- Guards a motor's cooling fan and turns its air forward along the motor.
- Datum: axis and the end face of the motor frame; distances run rearward.
- Fan: 112 mm across, blades from 16 to 38 mm; the shaft ends at 36 mm.
- Four lugs on the motor's shield, at 45° to the horizontal, carry the cover. Their outer faces lie on a 139 mm circle, with M4 threads at 14 mm.
- Frame: 127 mm across. The shield behind it is as wide and reaches to 9 mm. The air leaves between the shield and the cover.
- A 12 mm test finger must not get in from behind.
- Splashes and acid fumes.
- Pump length is limited: nothing beyond 50 mm.
- 6,000 a year.

The cover carries only itself and the odd knock, so 1 mm sheet is enough. DC01 draws well into a cup. The grille and screw holes are pierced after the draw, so that they keep their shape, and paint protects the steel.

The cup is 141 mm across and 38 mm deep, from 6 to 44 mm behind the frame. The blades stay 5 mm from its back. At the mouth it leaves a ring gap of 6 mm round the shield, about 25 cm² before the lugs.

The grille has 72 square holes of 7.5 mm. Together they open about 40 cm², so the air inlet is not the narrow place, and a 12 mm finger cannot pass. The four holes nearest the shaft are left out.

The screw holes are 5.5 mm for M4 screws, which allows for the spread of a drawn part. A small step runs round the side.

The part in CadQuery (millimetres):

```python
"""Fan cover. z runs rearward along the axis, from the cover's mouth, 6 mm behind the end face of the motor frame.

Sizes named ..._X are stations along the pump, on which the frame ends at 328.
"""

import cadquery as cq
from math import hypot

M5_CLEAR = 5.5
COVER_X, COVER_L, COVER_R, COVER_T, COVER_STEP, COVER_SCREW_X = 334, 38, 70.5, 1, 18, 342
COVER_SCREWS = (45, 135, 225, 315)
VENT, VENT_PITCH, VENT_R = 7.5, 11, 53
VENT_GRID = [(i - 4.5) * VENT_PITCH for i in range(10)]
VENT_PLACES = [(x, y) for x in VENT_GRID for y in VENT_GRID if VENT_PITCH < hypot(x, y) < VENT_R]


def outline(*corners):
    """A face through corners (x, y), or (x, y, fillet radius)."""
    points = [c[:2] for c in corners]
    sketch = cq.Sketch().polygon(points + points[:1])
    for x, y, radius in (c for c in corners if len(c) == 3):
        sketch = sketch.reset().vertices(cq.selectors.NearestToPointSelector((x, y, 0))).fillet(radius)
    return sketch.reset()


def turned(*corners):
    """A body about z, from its half section (r, z)."""
    return cq.Workplane("XZ").placeSketch(outline(*corners)).revolve(360, (0, 0, 0), (0, 1, 0))


def cover_form(inset=0):
    """All that lies within the fan cover's skin, or inset from it."""
    r, back = COVER_R - inset, COVER_L - inset
    return turned(
        (0, 0),
        (r, 0),
        (r, COVER_STEP - 1.5 - inset / 5, 4 - inset),
        (r - 1.5, COVER_STEP + 2 - inset / 5, 3 + inset),
        (r - 1.5, back, 8 - inset),
        (0, back),
    )


vents = (
    cq.Workplane("XY", origin=(0, 0, COVER_L - COVER_T))
    .pushPoints(VENT_PLACES)
    .rect(VENT, VENT)
    .extrude(COVER_T)
    .edges("|Z")
    .fillet(1)
)
screw_hole = (
    cq.Workplane("YZ", origin=(COVER_R - 3, 0, COVER_SCREW_X - COVER_X))
    .circle(M5_CLEAR / 2)
    .extrude(6)
)

cover = cover_form().cut(cover_form(COVER_T)).cut(vents)
for a in COVER_SCREWS:
    cover = cover.cut(screw_hole.rotate((0, 0, 0), (0, 0, 1), a))

result = cover
```
